- Job: lines the floor of a robot's ring-shaped cable room, so that the harness slides instead of chafing on cast iron.
- Datum: the swivel axis; angles run anticlockwise from the robot's front.
- Floor: flat from radius 74 to 128.5 mm, with rounded corners beyond. It is free from −128° to +122°.
- Harness: 20 mm thick, clipped at 130°, lying at radius 105 to 125 mm; toward the clip it bends in, to 85 to 105 mm. Its fold travels between about +68° and −100° as the robot swivels.
- Threads in the floor: three M5 at radius 82 mm, at −104°, 0° and 110°.
- Drains in the floor: two, 20 mm across, at radius 100 mm and ±30°. They must keep working.
- Load: the harness's own weight. Grease and some water are present.
- 4,000 a year.

The plate has to be slippery, flat and indifferent to grease and water. Acetal sheet is all three, and a laser cuts the whole outline without tooling.

It runs from radius 76 to 128 mm, so it lies on the flat floor and does not ride up the rounded corners. It covers −110° to +116°: past the fold's far end on one side, and short of the clip on the other. Its corners are rounded to 4 mm.

With three screws holding it down, 2 mm is enough, since the iron floor carries the weight. The 5.5 mm screw holes sit at radius 82 mm, so button heads reach only to about 87 mm and stay out of the harness's track. The tightest is the one at 110°, where the harness bends in toward its clip and passes the head by about 6 mm.

Over each drain I cut an 8 mm hole. Water gets through, but the 20 mm harness cannot dip in.

The model, in build123d:

```python
"""Glide plate."""

import math
from build123d import *

Z = Vector(0, 0, 1)


def polar(r, angle):
    return r * math.cos(math.radians(angle)), r * math.sin(math.radians(angle))


CLEAR = {3: 3.4, 4: 4.5, 5: 5.5, 6: 6.6, 8: 9, 10: 11, 16: 18}
GLIDE_R, GLIDE_ARC, GLIDE_T, GLIDE_SCREWS = (76, 128), (-110, 116), 2, [polar(82, a) for a in (-104, 0, 110)]  # the plate's radii, angles, thickness and screw places
DRAINS = [polar(100, a) for a in (-30, 30)]


def sector(radii, arc):
    """A piece of a flat ring between two angles."""
    (inner, outer), (first, last) = radii, arc
    rims = [Edge.make_three_point_arc(*(polar(r, a) for a in (first, (first + last) / 2, last))) for r in radii]
    return Face(Wire([*rims, *(Edge.make_line(polar(inner, a), polar(outer, a)) for a in arc)]))


def glide_plate_blank():
    with BuildSketch() as blank:
        add(sector(GLIDE_R, GLIDE_ARC))
        fillet(blank.vertices(), 4)
        with Locations(*GLIDE_SCREWS):
            Circle(CLEAR[5] / 2, mode=Mode.SUBTRACT)
        with Locations(*DRAINS):
            Circle(4, mode=Mode.SUBTRACT)
    return blank.sketch


with BuildPart() as plate:
    extrude(glide_plate_blank(), GLIDE_T, dir=Z)

result = plate.part
```
